- Closes a servo motor's stator frame; carries rear bearing, brake and power socket.
- Datum: mounting face, shaft axis; z rearward, y up, angles from +x.
- Frame: z 45.5, bore 72; dowel 3 mm, radius 42.5, 240°. M3 tie screws there at 30, 120, 210, 300°, heads seated at z 55.
- Outline: 80 mm square, as the frame's; mounting bolts go in past its corners, radius 45, at 45, 135, 225, 315°.
- Stator potting: ends at z 48.2; leads of 1 to 1.2 mm lie behind it.
- Bearing: 28 mm outside, z 49.5 to 57.5, 169 N; 1.4 mm wave washer behind.
- Brake: 64 mm across, from z 61.5; two M2.5 at radius 28, 15 and 195°; 1.9 N m.
- Brake housing: z 61.5, bore 72; M3 at radius 28, 45, 135, 225, 315°; dowel at 240°.
- Power socket, fitted from inside: top window 19.4 x 6.2, R2.5, at z 50.5; M2 ears at x ±12.5, y 26.8, z 54.4.
- Phase plug 11 x 5.2 reached from behind, radius 27, 255°; brake socket's 4.5 mm shank at x 4.5, y 28.3; M3 earth screw, radius 24, 340°.
- IP55. 20,000 yearly.

So many seats and bosses on one wall call for a die casting, in A380. Only the working faces, the holes and the socket's window are cut.

The front spigot and the bearing's seat open the same way, so one set-up turns both. The wall behind the wave washer runs from z 58.9 to 61.5, only 2.6 mm. Bosses that start at z 54 give the brake housing's M3 screws 7.5 mm of thread.

On the rear face a recess of 64.2 mm, 0.6 mm deep, centres the brake inside the second spigot. Both spigots have O-ring grooves.

At z 55 the outline steps in by 0.27 mm, and notches of radius 4 free the tie screws' heads. The socket's window flares inward at 30°, so that its gasket is squeezed gradually. Ears and earth tag bear on spot faces at z 54.4, which stay free of paint; the earth needs bare metal. A 17 x 9.5 mm hatch lets the phase plug be mated once the bracket is on.

The model, in CadQuery:

```python
"""Rear bracket."""

import math
import cadquery as cq

HALF = 40  # axis to each flat
ARM = 25.5  # half width of each flat
GROOVE_R = 6.5  # corner grooves, which clear the mounting bolts
NOTCH_R = 4  # notches round the heads of the tie screws
FRAME_EDGE_R = 1.5
TIE_STEP = 0.45  # the bracket steps in where the tie screws bear
FRAME_Z = 10
BRACKET_Z = 45.5
TIE_SEAT_Z = 55
HOUSING_Z = 61.5
COVER_Z = 92
SCREW_R = 42.5  # circle of the tie screws and dowels; the encoder cover's screws, further back, lie on it too
TIE_ANGLES, COVER_ANGLES = (30, 120, 210, 300), (60, 150, 240, 330)
STOCK = 0.6  # machining stock on die castings
DRAFT, CORE_DRAFT = 1, 3
ROOT_R, FLOOR_R = 0.8, 0.5  # fillets at the foot of ribs and bosses, and in cored pockets
WIDE_POCKET = [(35.9, 11, 1.2), (38.2, 11, 1.2), (38.2, 23, 1.5), (30.2, 23, 1.2), (33.6, 17.2)]  # cores out a lug without a screw
SCREW_POCKETS = ([(35.9, 11, 1.2), (38.2, 11, 1.2), (38.2, 17.4, 1.2), (33.5, 17.4, 1.2)],
                 [(32.2, 19.2, 1), (33.8, 19.2, 1), (33.8, 23.2, 1), (29.4, 23.2, 1)])  # on both sides of a screw
CLEAR = {2: 2.4, 2.5: 2.9, 3: 3.4}  # clearance holes by thread
BORE_D = 72
SPIGOT_L, SPIGOT_WALL, SPIGOT_PLAY = 3, 2.2, 0.05
RING_GROOVE_W = 1.3
RING_GROOVE_DEEP = 0.8
RING_LAND = 0.7
LEAD = 0.4  # lead-in chamfers
EDGE = 0.2  # broken edges
DOWEL_D = 3
DOWEL_PLAY = 0.1
DOWEL_DRILL = 5.5
DOWEL_ANGLES = {FRAME_Z: 240, BRACKET_Z: 240, HOUSING_Z: 240, COVER_Z: 300}
REAR_BEARING = (12, 28, 8, 17.1)
REAR_BEARING_Z = 49.5
WAVE_HIGH = 1.4
WALL_Z = REAR_BEARING_Z + REAR_BEARING[2] + WAVE_HIGH  # front of the bracket's wall
BRACKET_HOLE_D, BRACKET_BOSS_Z, BOSS_D = 21, 54, 7
REAR_BOSS_Z = 48.8  # the bearing's boss ends 0.6 from the potting, so that no lead can reach the shaft
SPOT_BOSS_D, SPOT_D, SPOT_Z = 6, 6.5, 54.4  # bosses that are spot-faced and kept free of paint
PHASE_ANGLE = 255
HATCH_R, HATCH_SIZE = 26, (17, 9.5)  # in the bracket's wall, to mate the phase plug; the brake's yoke covers it
BRAKE_D = 64
BRAKE_R = 28
BRAKE_PLAY = 0.2
MOUNT_ANGLES = (15, 195)
COUPLER_AT = (4.5, 28.3)
COUPLER_SHANK = (4.5, 2.6, 3.5)
EARTH_R = 24
EARTH_ANGLE = 340
HOUSING_ANGLES = (45, 135, 225, 315)  # of its screws, on the brake's circle
POWER_Z = 50.5
POWER_WINDOW = (19.4, 6.2)
WINDOW_R = 2.5
WINDOW_LEAD, WINDOW_LEAD_ANGLE = (31.8, 34.3), 30  # leads the gasket in
EAR_AT = (12.5, 26.8)


def polar(r, angle):
    return r * math.cos(math.radians(angle)), r * math.sin(math.radians(angle))


def circle_of(r, angles):
    return [polar(r, a) for a in angles]


def lean(depth, angle):
    return depth * math.tan(math.radians(angle))


def corners(points):
    """For each corner (x, y) or (x, y, radius) of a closed outline: the point, its radius and the unit ways to both neighbours."""
    spots = [cq.Vector(p[0], p[1]) for p in points]
    return [(b, p[2] if len(p) > 2 else 0, (a - b).normalized(), (c - b).normalized()) for p, a, b, c in zip(points, spots[-1:] + spots, spots, spots[1:] + spots[:1])]


def rounded(points):
    """Each corner as its point, or as start, middle and end of its arc."""
    result = []
    for spot, radius, back, ahead in corners(points):
        if radius:
            half = back.getAngle(ahead) / 2
            reach, rise = radius / math.tan(half), radius / math.sin(half) - radius
            result.append([spot + back * reach, spot + (back + ahead).normalized() * rise, spot + ahead * reach])
        else:
            result.append([spot])
    return result


def outline(workplane, points):
    """A closed outline through (x, y) or (x, y, corner radius)."""
    bends = rounded(points)
    last = bends[0][0]
    drawing = workplane.moveTo(last.x, last.y)
    for bend in bends:
        if (bend[0] - last).Length > 1e-6:
            drawing = drawing.lineTo(bend[0].x, bend[0].y)
        if len(bend) == 3:
            drawing = drawing.threePointArc(bend[1], bend[2])
        last = bend[-1]
    return drawing.close()


def drafted(points, z0, z1, angle):
    """A loft from an anticlockwise outline at z0 to the same at z1, drawn in by the draft angle."""
    inset, moved = lean(abs(z1 - z0), angle), []
    for spot, radius, back, ahead in corners(points):
        side = math.copysign(1, ahead.cross(back).z)  # +1 at an outside corner
        spot = spot + (back + ahead).normalized() * (side * inset / math.sin(back.getAngle(ahead) / 2))
        moved.append((spot.x, spot.y, radius and radius - side * inset))
    wires = [outline(cq.Workplane("XY", origin=(0, 0, z)), p).val() for z, p in ((z0, points), (z1, moved))]
    return cq.Workplane(obj=cq.Solid.makeLoft(wires, True))


def turned(points):
    """A half section through (r, z) or (r, z, corner radius), revolved about z."""
    return outline(cq.Workplane("XZ"), points).revolve(360, (0, 0, 0), (0, 1, 0))


def bored(profile):
    """The room inside a bored profile."""
    return turned([(0, profile[0][1]), *profile, (0, profile[-1][1])])


def dowel_hole(z, way, play=0):
    """The dowel's hole in the joint face at z; way is +1 if it runs to the rear."""
    r = (DOWEL_D + play) / 2
    hole = bored([(r, z), (r, z + way * DOWEL_DRILL), (r / 10, z + way * (DOWEL_DRILL + lean(0.9 * r, 31)))])
    return hole.translate((*polar(SCREW_R, DOWEL_ANGLES[z]), 0))


def but(angles, angle):
    return [a for a in angles if a != angle]


def body_corners(half, arm, edge, notched=()):
    """The body's outline: a square with grooved corners, notched at the screws of these angles."""
    points, far, near = [], *polar(SCREW_R, 30)
    for turn in range(0, 360, 90):
        corner = [(half, arm, edge), (arm, arm, GROOVE_R), (arm, half, edge)]
        if turn + 30 in notched:
            corner[:1] = [(half, near - NOTCH_R, edge), (far - NOTCH_R, near - NOTCH_R, NOTCH_R), (far - NOTCH_R, arm, 0.9)]
        c, s = polar(1, turn)
        points += [(x * c - y * s, x * s + y * c, r) for x, y, r in corner]
    return points


def lug_pockets(outlines, angles, z0, z1, draft=CORE_DRAFT):
    """Cores that run back from z0 to z1 in the lugs at those screw angles."""
    cores = cq.Workplane("XY")
    for points in outlines:
        for angle in angles:
            placed = [(y, x, *r) for x, y, *r in points[::-1]] if angle % 90 > 45 else points
            cores = cores.union(drafted(placed, z0, z1, draft).rotate((0, 0, 0), (0, 0, 1), angle - angle % 90))
    return cores.edges(">Z").fillet(FLOOR_R)


def spigot_profile(bore, z, way):
    """From the tip to the shoulder at z; way is +1 if the spigot points to the rear."""
    r = (bore - SPIGOT_PLAY) / 2
    return [(r - EDGE, z + way * SPIGOT_L), (r, z + way * (SPIGOT_L - 2 * EDGE)), (r, z)]


def spigot_cut(bore, z, way):
    """What is turned off a cast spigot and its shoulder, with the O-ring's groove."""
    tip, edge, root = spigot_profile(bore, z, way)
    floor, inner, over = bore / 2 - RING_GROOVE_DEEP, bore / 2 - SPIGOT_WALL - 1, tip[1] + way * 2
    z0, z1 = z + way * RING_LAND, z + way * (RING_LAND + RING_GROOVE_W)
    return turned([(inner, over), (inner, tip[1]), tip, edge, (root[0], z1), (floor, z1), (floor, z0), (root[0], z0), root, (2 * HALF, z), (2 * HALF, over)])


def cast_spigot(bore, z, way):
    """A spigot as cast, with its stock and a fillet at its foot."""
    r, foot, tip = bore / 2 + STOCK, z + way * STOCK, z + way * (SPIGOT_L + STOCK)
    return turned([(0, z), (r + 0.8, z), (r + 0.8, foot), (r + 0.2, foot, FLOOR_R), (r, tip), (0, tip)])


REAR_SEAT_PROFILE = [(REAR_BEARING[1] / 2 + LEAD, REAR_BOSS_Z), (REAR_BEARING[1] / 2, REAR_BOSS_Z + LEAD), (REAR_BEARING[1] / 2, WALL_Z), (BRACKET_HOLE_D / 2 - 1, WALL_Z)]
EAR_SPOTS, EARTH_SPOT = [(side * EAR_AT[0], EAR_AT[1]) for side in (-1, 1)], polar(EARTH_R, EARTH_ANGLE)
BRACKET_TAPS = {2: EAR_SPOTS, 2.5: circle_of(BRAKE_R, MOUNT_ANGLES), 3: [*circle_of(BRAKE_R, HOUSING_ANGLES), EARTH_SPOT]}


def screw_bosses(rim):
    """The bosses on the front of the wall; all but the earth's run out into the rim."""
    height = WALL_Z - BRACKET_BOSS_Z
    bosses = cq.Workplane("XY", origin=(*EARTH_SPOT, BRACKET_BOSS_Z)).circle(SPOT_BOSS_D / 2).extrude(height, taper=-CORE_DRAFT)
    for spots, size in ((circle_of(BRAKE_R, MOUNT_ANGLES + HOUSING_ANGLES), BOSS_D), (EAR_SPOTS, SPOT_BOSS_D)):
        r = size / 2
        for x, y in spots:
            reach = rim + 0.5 - math.hypot(x, y)
            boss = (
                cq.Workplane(cq.Plane((x, y, BRACKET_BOSS_Z), (x, y, 0), (0, 0, 1)))
                .moveTo(0, -r)
                .lineTo(reach, -r)
                .lineTo(reach, r)
                .lineTo(0, r)
                .threePointArc((-r, 0), (0, -r))
                .close()
                .extrude(height, taper=-CORE_DRAFT)
            )
            bosses = bosses.union(boss)
    return bosses


def bracket_casting():
    parting, front, rear = BRACKET_Z - STOCK, BRACKET_Z - SPIGOT_L - STOCK, HOUSING_Z + SPIGOT_L + STOCK
    rim, seat, boss = BORE_D / 2 - SPIGOT_WALL, REAR_BEARING[1] / 2 - STOCK, REAR_BOSS_Z
    body = (
        drafted(body_corners(HALF, ARM, FRAME_EDGE_R), parting, TIE_SEAT_Z, DRAFT)
        .union(drafted(body_corners(HALF - TIE_STEP, ARM - TIE_STEP, FRAME_EDGE_R, TIE_ANGLES), TIE_SEAT_Z, HOUSING_Z + STOCK, 1.5 * DRAFT))
        .union(cast_spigot(BORE_D, BRACKET_Z, -1))
        .union(cast_spigot(BORE_D, HOUSING_Z, 1))
    )
    # Room for the leads, bearing boss and screw bosses
    body = body.cut(turned([(0, front), (rim + 0.3, front), (rim - 0.4, WALL_Z - STOCK, 1), (seat + 4.2, WALL_Z - STOCK, 1), (seat + 3.7, boss), (seat + 0.2, boss),
                            (seat - 0.2, WALL_Z - STOCK, 0.8), (BRACKET_HOLE_D / 2 + 0.3, WALL_Z - STOCK), (BRACKET_HOLE_D / 2, HOUSING_Z + STOCK),
                            (rim - 0.1, HOUSING_Z + STOCK, FLOOR_R), (rim + 0.1, rear), (0, rear)]))
    bosses = screw_bosses(rim)

    def at_root(edge):
        """Whether the edge runs where a boss meets the body."""
        middle = cq.Vertex.makeVertex(*edge.positionAt(0.5).toTuple())
        return middle.distance(bosses.val()) < 1e-3 and middle.distance(body.val()) < 1e-3

    casting = body.union(bosses).edges().filter(at_root).fillet(ROOT_R)
    hatch = (
        cq.Workplane("XY", origin=(*polar(HATCH_R, PHASE_ANGLE), HOUSING_Z + STOCK))
        .slot2D(*HATCH_SIZE, PHASE_ANGLE + 90)
        .extrude(BRACKET_BOSS_Z - HOUSING_Z, taper=-CORE_DRAFT)
    )
    return (
        casting.cut(hatch)
        .cut(lug_pockets(SCREW_POCKETS, (*TIE_ANGLES, DOWEL_ANGLES[BRACKET_Z]), parting, TIE_SEAT_Z - 2.5))
        .cut(lug_pockets([WIDE_POCKET], but(COVER_ANGLES, DOWEL_ANGLES[BRACKET_Z]), parting, HOUSING_Z - 3, 2.5))
    )


BRAKE_SEAT_R = (BRAKE_D + BRAKE_PLAY) / 2  # the recess centres the brake
WINDOW_FLARE = lean(WINDOW_LEAD[1] - WINDOW_LEAD[0], WINDOW_LEAD_ANGLE)


def window_corners(inset=0):
    width, length = POWER_WINDOW
    return [(x * (width / 2 - inset), y * (length / 2 - inset), WINDOW_R - inset) for x, y in ((1, -1), (1, 1), (-1, 1), (-1, -1))]


def drills(spots, diameter):
    """Drills that pass right through the bracket."""
    return cq.Workplane("XY").pushPoints(spots).circle(diameter / 2).extrude(2 * HALF)


bracket = (
    bracket_casting()
    .cut(spigot_cut(BORE_D, BRACKET_Z, -1))
    .cut(spigot_cut(BORE_D, HOUSING_Z, 1))
    .cut(bored(REAR_SEAT_PROFILE))
    .cut(bored([(BRAKE_SEAT_R, HOUSING_Z + 1), (BRAKE_SEAT_R, HOUSING_Z, EDGE), (BRACKET_HOLE_D / 2, HOUSING_Z)]))
    .cut(drills(circle_of(SCREW_R, TIE_ANGLES), CLEAR[3]))
)
for thread, spots in BRACKET_TAPS.items():
    bracket = bracket.cut(drills(spots, thread))
bracket = bracket.cut(drills([COUPLER_AT], COUPLER_SHANK[0]))

spot_faces = (
    cq.Workplane("XY", origin=(0, 0, BRACKET_BOSS_Z - 1))
    .pushPoints([*EAR_SPOTS, EARTH_SPOT])
    .circle(SPOT_D / 2)
    .extrude(SPOT_Z - BRACKET_BOSS_Z + 1)
)
bracket = bracket.cut(spot_faces)

levels = ((WINDOW_LEAD[0], -WINDOW_FLARE), (WINDOW_LEAD[1], 0), (HALF + 1, 0))
window = cq.Solid.makeLoft([outline(cq.Workplane("XZ", origin=(0, y, POWER_Z)), window_corners(inset)).val() for y, inset in levels], True)
bracket = bracket.cut(cq.Workplane(obj=window))

bracket = bracket.cut(dowel_hole(BRACKET_Z, 1, DOWEL_PLAY)).cut(dowel_hole(HOUSING_Z, -1))

result = bracket
```
